- Hangs a lift's carriage on its chain.
- Datum: the front face of the carriage plate, on its centre line.
- The plate has a notch, 64 mm wide and open at the top, and two M10 threads at ±48 mm, level with this part's middle.
- The chain ends in an upright M16 threaded shank, 7.6 mm behind the plate's front, in the middle of the notch. Nuts 24 mm across flats clamp this part from above and below.
- The shank has 85 mm of length for this part, two 14.8 mm nuts and an 8 mm lock nut.
- At the top of the travel a fixed stop comes alongside, 25.7 mm behind the plate's front.
- Pull: 1.2 kN upward in normal work, 5 kN if the lift jams.
- Production: 60 a year, for indoor machines.

The pull lies behind the plate's front face, but the screws go in from the front. The lug is therefore a T: a flange across the notch and a tongue through it. It is milled from S235 flat bar, 30 mm tall, and zinc plated.

The flange is 124 mm wide and 16 mm thick, with 11 mm holes at ±48 mm. The tongue is 48 mm wide and ends 23 mm behind the plate's front, 2.7 mm short of the fixed stop. Its 17 mm hole stands 7.6 mm back, on the shank's line, so the chain pulls straight. That leaves 15.5 mm of metal on each side and a flat seat for the nuts.

The inner corners have 7 mm radii, which fit into the 8 mm between tongue and notch. Even if friction gives nothing, two M10 screws see 5,000 / (2 x 52) = 48 MPa in shear.

CAD program (build123d, mm):

```python
"""Chain lug."""

from collections import namedtuple
from math import pi, radians, sin, tan
from build123d import *

COLUMN = 254
FACE = COLUMN / 2
SEAT_T = 5.9
BLOCK_H = 42
CHAIN_PITCH = 19.05
TEETH = 33
PITCH_R = CHAIN_PITCH / 2 / sin(pi / TEETH)
SPROCKET_X = -83
CHAIN_FRONT = SPROCKET_X - PITCH_R
CARRIAGE_T = 15.88
CARRIAGE_BACK = -FACE - SEAT_T - BLOCK_H
CARRIAGE_FRONT = CARRIAGE_BACK - CARRIAGE_T
LUG_W = 124
LUG_H = 30
LUG_FLANGE = 16
LUG_TONGUE = 48
LUG_NOSE = 23
LUG_BOLTS = 96
X = Vector(1, 0, 0)
Z = Vector(0, 0, 1)
CLEAR = {3: 3.4, 4: 4.5, 5: 5.5, 6: 6.6, 8: 9, 10: 11, 12: 13.5, 16: 17.5}
Drilled = namedtuple("Drilled", "at along d depth pitch blind sink reamed", defaults=(0, False, 0, False))


def plain(d, depth, along, points, **more):
    return [Drilled(Vector(p), along, d, depth, **more) for p in points]


def core_of(hole):
    """Diameter and depth of the drilled hole: a blind thread is drilled three pitches deeper."""
    return round(hole.d - hole.pitch + 1e-3, 1) if hole.pitch else hole.d, hole.depth + 3 * hole.pitch * hole.blind


def drill(holes):
    """Takes the holes out of the part that is being built."""
    cutters = []
    for hole in holes:
        mouth, (core, deep) = Plane(hole.at, z_dir=hole.along), core_of(hole)
        side = [(0, 0), (hole.sink / 2, 0), (hole.d / 2, (hole.sink - hole.d) / 2)] if hole.sink else [(0, 0), (hole.d / 2, 0)]
        side += [(hole.d / 2, hole.depth)] + [(core / 2, hole.depth), (core / 2, deep)] * (deep > hole.depth)
        side += [(0, deep + hole.blind * core / 2 / tan(radians(59)))]
        cutters.append(mouth * Solid.revolve(Face(Wire.make_polygon([(r, 0, z) for r, z in side])), 360, Axis.Z))
    add(cutters, mode=Mode.SUBTRACT)


LUG_HOLES = plain(CLEAR[10], LUG_FLANGE, X, [(-LUG_FLANGE, s * LUG_BOLTS / 2, 0) for s in (-1, 1)])
LUG_EYE = plain(17, LUG_H, -Z, [(CHAIN_FRONT - CARRIAGE_FRONT, 0, LUG_H / 2)])


def lug_outline():
    wing, tongue = LUG_W / 2, LUG_TONGUE / 2
    with BuildSketch() as outline:
        Polygon((-LUG_FLANGE, -wing), (0, -wing), (0, -tongue), (LUG_NOSE, -tongue), (LUG_NOSE, tongue), (0, tongue), (0, wing), (-LUG_FLANGE, wing), align=None)
        fillet([v for v in outline.vertices() if abs(v.X) < 1 and abs(v.Y) < tongue + 1], 7)
        fillet([v for v in outline.vertices() if v.X in (-LUG_FLANGE, LUG_NOSE)], 3)
    return outline.sketch


with BuildPart() as lug:
    extrude(lug_outline(), LUG_H / 2, both=True)
    drill(LUG_HOLES + LUG_EYE)

result = lug.part
```
